This is the loose cover of a bench rack for pipette tips. One way round it keeps dust out; turned 180° it lets steam in. Users want to see the tips through it and lift it with one hand, at 2 N or less.

It meets these neighbours, in mm from the centre of the rack's underside (y long way, z up):
- Rim: 87.2 x 124 over four corner posts, top at z = 58.
- Long walls between the posts: 86.6 over their outsides, 1.4 thick, top at z = 57. Each has notches 2.6 wide with floors at z = 54, at y = -33, 3 and 39.
- Openings in the end walls, down to z = 46.3, to stay covered both ways round.
- Tips up to z = 64, not to be touched.
- The next rack, stacked on top: foot 81.1 x 117.9, not to slide off.

It sees steam at 121 °C, ethanol and bleach. 500,000 are needed a year.

Two heights from one loose piece come from six ribs, 1 mm thick, inside the long walls. In the notches they let the lid sit low; turned round they miss the notches, stand on the walls and raise it 3 mm.

Clear PP stands the steam and the washing agents. It is injection moulded in polished steel, with an even 1.3 mm wall and 2° draft. At about 27 g it takes some 0.26 N to lift.

The skirt fits the rim with 0.3 mm of play a side. The lid is 26 mm deep, so its mouth lies at z = 41.3 closed and 44.3 raised, below the end openings both times. The top's underside is at z = 66, 2 mm above the tips, less 0.4 mm at a small swelling behind the round mark in the middle.

On top, a ridge 2 mm high surrounds the next rack's foot with 0.4 mm of play a side.

The part in FreeCAD (millimetres):

```python
"""Lid. Open side up, its top face on z = 0."""

import math

import FreeCAD as App
import Part
from FreeCAD import Vector

DRAFT = 3
LID_DRAFT = 2
RIB_DRAFT = 0.5
SLOPE, LID_SLOPE, RIB_SLOPE = (math.tan(math.radians(angle)) for angle in (DRAFT, LID_DRAFT, RIB_DRAFT))
PIP_D = 1.6
TIP_HANG = 46
TIP_COLLAR = 14
TIP_CLEAR = 2
RIM_W = 86.6
RIM_L = 124
CORNER_R = 1
WALL = 1.4
DECK_DROP = 8  # from the rim to the deck's top
POST_OUT = 0.3
POST_UP = 1
NOTCH_DEPTH = 3
NOTCH_PITCH = 36
NOTCH_SHIFT = 3
RECESS_H = 0.6
DECK_Z = RECESS_H + WALL + TIP_CLEAR + TIP_HANG
BASE_H = DECK_Z + DECK_DROP
FOOT_W, FOOT_L = RIM_W - 2 * BASE_H * SLOPE, RIM_L - 2 * BASE_H * SLOPE
SIDE_Z = BASE_H - POST_UP
NOTCH_Z = SIDE_Z - NOTCH_DEPTH
LID_H, LID_WALL, LID_PLAY, LID_R = 26, 1.3, 0.3, 1.8
LID_RIB_T, LID_RIB_IN = 1, 2.2
LID_DIMPLE_D, LID_DIMPLE_H = 6.5, 0.4
RIDGE_H, RIDGE_T, RIDGE_PLAY = 2, 1, 0.4  # round the lid's top, it takes the foot of a stacked rack
CLOSED_H = DECK_Z + TIP_COLLAR + TIP_CLEAR + LID_WALL
LID_W, LID_L = (size + 2 * (LID_PLAY + LID_WALL - (CLOSED_H - BASE_H) * LID_SLOPE) for size in (RIM_W + 2 * POST_OUT, RIM_L))


def frustum(width, length, z0, z1, slope):
    """A box that is width x length at z = 0 and widens upward by the draft, taken from z0 to z1."""
    wires = []
    for z in (z0, z1):
        x, y = width / 2 + z * slope, length / 2 + z * slope
        wires.append(Part.makePolygon([Vector(-x, -y, z), Vector(x, -y, z), Vector(x, y, z), Vector(-x, y, z), Vector(-x, -y, z)]))
    return Part.makeLoft(wires, True, True)


def closed_edges(part):
    """All edges of a tub but those of its mouth."""
    return [e for e in part.Edges if e.CenterOfMass.z < LID_H - 0.01]


def rounded_rectangle(width, length, radius, z):
    """A wire round the z axis, with rounded corners."""
    x, y = width / 2 - radius, length / 2 - radius
    corners = ((x, y, 0), (-x, y, 90), (-x, -y, 180), (x, -y, 270))
    arcs = [Part.makeCircle(radius, Vector(cx, cy, z), Vector(0, 0, 1), start, start + 90) for cx, cy, start in corners]
    edges = []
    for i, arc in enumerate(arcs):
        following = arcs[(i + 1) % 4]
        edges += [arc, Part.makeLine(arc.Vertexes[-1].Point, following.Vertexes[0].Point)]
    return Part.Wire(edges)


def ridge_block(width, length, radius, slope):
    """A rounded block from z = 0 down to the ridge's end, widening downward by the slope."""
    grow = RIDGE_H * slope
    end = rounded_rectangle(width + 2 * grow, length + 2 * grow, radius + grow, -RIDGE_H)
    return Part.makeLoft([end, rounded_rectangle(width, length, radius, 0)], True, True)


def dimple(diameter, depth):
    """The dish round a gate's pip, rising from z = 0."""
    dish = Part.makeCone(diameter / 2, diameter / 2 - 1.5 * depth, depth)
    return dish.cut(Part.makeCylinder(PIP_D / 2, depth))


def lid_room():
    """The inside of the lid."""
    room = frustum(LID_W - 2 * LID_WALL, LID_L - 2 * LID_WALL, LID_WALL, LID_H, LID_SLOPE)
    return room.makeFillet(LID_R - LID_WALL, closed_edges(room))


lid = frustum(LID_W, LID_L, 0, LID_H, LID_SLOPE)
lid = lid.makeFillet(LID_R, closed_edges(lid))
lid = lid.cut(lid_room())

# Ribs: in the rim's notches the lid is closed; turned round they stand on the rim and shorten the steam's way under the skirt
rib = frustum(LID_RIB_IN + LID_WALL / 2, LID_RIB_T, 0, CLOSED_H - LID_WALL - NOTCH_Z, -RIB_SLOPE)
rib_x = (LID_W - LID_WALL - LID_RIB_IN) / 2
ribs = [
    rib.translated(Vector(x, NOTCH_SHIFT + i * NOTCH_PITCH, LID_WALL))
    for x in (-rib_x, rib_x)
    for i in (-1, 0, 1)
]
lid = lid.fuse(ribs)

# Stacking ridge
foot_w, foot_l = FOOT_W + 2 * (POST_OUT + RIDGE_PLAY), FOOT_L + 2 * RIDGE_PLAY
ridge = ridge_block(foot_w + 2 * RIDGE_T, foot_l + 2 * RIDGE_T, CORNER_R + RIDGE_T, -SLOPE)
ridge = ridge.cut(ridge_block(foot_w, foot_l, CORNER_R, SLOPE))
lid = lid.fuse(ridge)

# Gate mark; the swelling inside keeps the wall even
swelling = Part.makeCone(LID_DIMPLE_D / 2 + LID_DIMPLE_H, LID_DIMPLE_D / 2 - LID_DIMPLE_H, LID_DIMPLE_H, Vector(0, 0, LID_WALL))
lid = lid.fuse(swelling)
lid = lid.cut(dimple(LID_DIMPLE_D, LID_DIMPLE_H))

result = lid
Part.show(result)
```
